Each large joint of a robot arm is closed by a thin aluminium cap over a soft foam seal. A coloured ring on the cap's rim presses it down evenly and marks the joint.

- Cap: flat rim, 1.5 mm thick and 116 mm across. Inside it a round crown, 97.6 mm across, rises 3 mm.
- Four M2.5 countersunk screws, 10 mm long, on a 106.5 mm circle at 45°. Their threads in the housing start 2.2 mm below the rim's top and are 6 mm deep.
- People guide the arm by hand, so there must be no sharp edges or standing screw heads.
- Welding spatter, dust and splashes.
- 600 a year, in orange.

Between two screws lie 75 mm of thin rim, which the foam would bow upward. A 3 mm aluminium ring stiffens it and spreads the screws' force. The same 3 mm brings its top flush with the crown.

The bore is 98 mm, 0.2 mm a side clear of the crown, and the outside follows the 116 mm rim. The outer top edge has a 1 mm chamfer for the hand.

Countersinks take the screw heads below the surface. They leave 1.4 mm to the bore and 0.9 mm to the chamfer. Each screw reaches 4.8 mm into the housing, nearly two diameters.

It is turned from 6061-T6 tube, as a ring cut from solid would waste its middle. Metal stands spatter better than a plastic trim would. Paint gives the orange.

The part in build123d (millimetres):

```python
"""Large cap ring."""

import math
from types import SimpleNamespace
from build123d import *

CLEAR = {2: 2.4, 2.5: 2.9, 3: 3.4, 4: 4.5, 5: 5.5, 6: 6.6, 8: 9}
RING_T = 3
CAP_LAND_H = 0.7
CODE_GAP = 3
BOARD_T = 1.6
DRIVE_DOWEL_OUT = 3.5


def joint_size(**sizes):
    """One size of joint. z runs from the output face to the cap, and the side port looks along +x."""
    j = SimpleNamespace(**sizes)
    j.face_phase, j.dowel_angle = 180 / j.face_n, 720 / j.face_n
    j.shaft_d, j.bearing_d, j.bearing_w = j.bearing
    j.tail_d, j.tail_bearing_d, j.tail_w = j.tail_bearing
    j.tube_bore, j.tube_seat, j.flats = j.tube_d - 2 * j.tube_wall, j.tube_d - 1, j.shaft_end - 1
    j.code_hub_d = j.tail_d + 4.5
    j.cam_top = j.gear_top - 3
    j.cam_z = j.cam_top - j.cam_h
    j.front_bearing = j.gear_top + 1
    j.plate_floor = j.front_bearing + j.bearing_w
    j.plate_top = j.plate_floor + 2
    j.ledge = j.plate_top + j.can_flange_t
    j.mount_seat = j.ledge + j.ledge_t
    j.stack_z = j.plate_top + 1 + j.winding_h
    j.stack_top = j.stack_z + j.stack_h
    j.rear_bearing = j.stack_top + j.winding_h + 2
    j.can_top = j.rear_bearing + j.bearing_w + 2
    j.disc_z = j.can_top + 2
    j.brake_top = j.can_top + j.brake_h
    j.shaft_top = j.brake_top + 4
    j.tail_top = j.shaft_top - 3
    j.tail_z = j.tail_top - j.tail_w
    j.code_z = j.shaft_top + 2
    j.board_z = j.code_z + CODE_GAP
    j.board_top = j.board_z + BOARD_T
    j.tube_top = j.board_z + 0.5
    j.dowel_z = j.ledge + DRIVE_DOWEL_OUT - j.drive_dowel[1]
    j.cap_z = j.length + CAP_LAND_H
    j.port = Pos(j.port_out, 0, j.port_at) * Rot(0, 90, 0)
    return j


LARGE = joint_size(
    name="Large", d=116, length=131, port_at=72, port_out=66, blend=7, ring_bore=98, cap_pcd=106.5, cap_n=4, cap_m=2.5, cap_screw=10,
    bore=108, port_ring=13, way_w=28, lug_w=8, lug_h=12, seal_d=112, seal_h=4,
    face_pcd=99, face_n=10, face_m=4, face_screw=14, face_depth=8.5, pilot=88, dowel=(4, 10),
    flange_d=107, flange_t=7, hub_d=26, hub_h=6, tube_d=16, tube_wall=1.5, tail_bearing=(15, 21, 4), tail_name="6702", shaft_seal_d=22,
    gear_d=90, gear_top=44, roller_d=70, roller_top=21, pitch_d=64, cam_h=11, gear_pilot=70,
    out_pcd=50, out_n=8, out_m=6, out_screw=16, gear_pcd=79, gear_n=12, gear_phase=15, gear_m=4, gear_screw=10,
    plate_d=106, can_d=82, can_pilot=84, can_flange_t=10, can_pcd=95, can_m=4, can_screw=12,
    ledge_t=7, mount_m=6, mount_hole=6.6, mount_screw=25, drive_dowel=(6, 18),
    bearing=(25, 37, 7), bearing_name="6805", shaft_bore=19, shaft_end=24, hub_tight=0.03, rotor_seat=28, collar_d=33,
    stator_d=76, rotor_d=42, stack_h=16, winding_h=4, slots=18, poles=16,
    brake_d=60, brake_h=15, brake_pcd=52, brake_seat=10, brake_screw=16, small_m=3, standoff_af=5, standoff_pcd=67, lead_hole=6,
    code_d=(33, 44), board_d=96, notch_x=35, notch_w=28, amps=7)
CUT = Mode.SUBTRACT


def outline(points, plane=Plane.XZ, radius=0):
    with BuildSketch(plane) as sketch:
        with BuildLine():
            Polyline(*points, close=True)
        make_face()
        if radius:
            fillet(sketch.vertices(), radius)
    return sketch.sketch


def turned(profile, mode=Mode.ADD):
    """Revolves (radius, z) points about z."""
    revolve(outline(profile), Axis.Z, mode=mode)


def broken(*points):
    """A profile from (radius, z) corners; a third number chamfers that corner."""
    out = []
    for before, corner, after in zip(points[-1:] + points[:-1], points, points[1:] + points[:1]):
        if len(corner) == 2:
            out.append(corner)
            continue
        for other in (before, after):
            share = corner[2] / math.dist(corner[:2], other[:2])
            out.append((corner[0] + (other[0] - corner[0]) * share, corner[1] + (other[1] - corner[1]) * share))
    return out


def circle_of(pcd, count, z=0, phase=0):
    return [Rot(0, 0, phase + 360 * k / count) * Pos(pcd / 2, 0, z) for k in range(count)]


def sink(seats, profile):
    """Cuts a round hole of that (radius, z) profile at each seat."""
    tool = Solid.revolve(outline(profile).face(), 360, Axis.Z)
    with Locations(*seats):
        add(tool, mode=CUT)


def countersunk(seats, m, depth):
    rim, hole = 1.12 * m + 0.05, CLEAR[m] / 2
    sink(seats, [(0, 0), (rim, 0), (hole, hole - rim), (hole, -depth), (0, -depth)])


def cap_screws(j, z=0):
    return circle_of(j.cap_pcd, j.cap_n, z, 180 / j.cap_n)


def cap_ring_profile(j):
    return broken((j.ring_bore / 2, 0, 0.3), (j.d / 2, 0), (j.d / 2, RING_T, 1), (j.ring_bore / 2, RING_T))


j = LARGE

with BuildPart() as trim:
    turned(cap_ring_profile(j))
    countersunk(cap_screws(j, RING_T), j.cap_m, RING_T)

result = trim.part
```
